- Holds an ultrasonic receiver out to the side of a robot's head, facing forward.
- Datum: the middle of the head's flat end, a disc 49 mm across; x points outward.
- Head: two shells with a 2.2 mm wall that close on each other from front and rear. Together they leave an opening 16.3 mm deep and 24.3 high.
- Receiver: a 16 mm can, 12 long, in a soft sleeve of 18 mm outside diameter. Its axis is at x = 26. Two leads run from its back into the head.
- The same part has to serve on the left and the right.
- Load: a 25 N knock at the tip.
- In plain sight. Two per robot, so 200 a year.

The head closes round this part, so it needs no screws: a 16 × 24 mm neck fills the opening, and a 21 × 29 mm flange behind the wall is trapped when the shells meet. The neck is hollow, for the leads.

The body is half an ellipsoid, 56 mm long and 50 high at its root, to match the height of the head's flat end. It is cut flat 13 mm in front of its axis, where the receiver looks out. Top and bottom are alike, so turned over it fits the other side.

The receiver's seat is a cup 12.5 mm deep, 0.08 narrower than the sleeve, which is pressed in. A smaller hole behind it passes the leads.

A hollow body with an inner cup suits sintered PA12, printed with the seat upright so that it comes round. Walls are 2 mm, but the cup's is 1.6 and its floor 1.5. A 25 N knock at 56 mm bends the neck with 1.4 N m, only about 2 MPa. A fine seam runs round the face.

The part in CadQuery (millimetres):

```python
"""Ear."""

import cadquery as cq

CAN_D = 16
CAN_L = 12
HEAD_WALL = 2.2
EAR_L, EAR_R, EAR_FACE, EAR_WALL, RECEIVER_X, RECEIVER_SEAT = 56, 25, 13, 2, 26, 18
EAR_NECK = (16, 24)
EAR_FLANGE = (21, 29)


def ear_form(inset):
    size = 4 * EAR_L
    form = (
        cq.Workplane("XY")
        .ellipseArc(EAR_L - inset, EAR_R - inset, 0, 180, startAtCurrent=False)
        .close()
        .revolve(360, (0, 0, 0), (1, 0, 0))
    )
    form = form.intersect(
        cq.Workplane("XY")
        .box(size, size, size, centered=(True, False, True))
        .translate((0, inset - EAR_FACE, 0))
    )
    if not inset:
        form = form.faces("<Y").edges().fillet(3)
    return form.intersect(
        cq.Workplane("XY")
        .box(size, size, size, centered=(False, True, True))
        .translate((inset, 0, 0))
    )


def rounded_block(width, height, radius, start, length):
    return (
        cq.Workplane("YZ", origin=(start, 0, 0))
        .rect(width, height)
        .extrude(length)
        .edges("|X")
        .fillet(radius)
    )


outer, room = ear_form(0), ear_form(EAR_WALL)
part = outer.cut(room)

# neck and flange, trapped between the shells
part = (
    part.union(rounded_block(*EAR_NECK, 1, 0, -HEAD_WALL - 0.2))
    .union(rounded_block(*EAR_FLANGE, 4, -HEAD_WALL - 0.2, -2))
    .cut(rounded_block(EAR_NECK[0] - 4, EAR_NECK[1] - 4, 2, -6, 12))
)

receiver = (
    cq.Workplane("XZ", origin=(RECEIVER_X, 1 - EAR_FACE, 0))
    .circle(RECEIVER_SEAT / 2 + 1.6)
    .extrude(-(CAN_L + 1))
)
mouth = cq.Workplane("XZ", origin=(RECEIVER_X, -EAR_FACE, 0))
seat = mouth.circle(RECEIVER_SEAT / 2 - 0.04).extrude(-(CAN_L + 0.5))
bore = mouth.circle(CAN_D / 2 - 1.5).extrude(-(CAN_L + 3))

result = part.union(receiver).cut(seat).cut(bore)
```
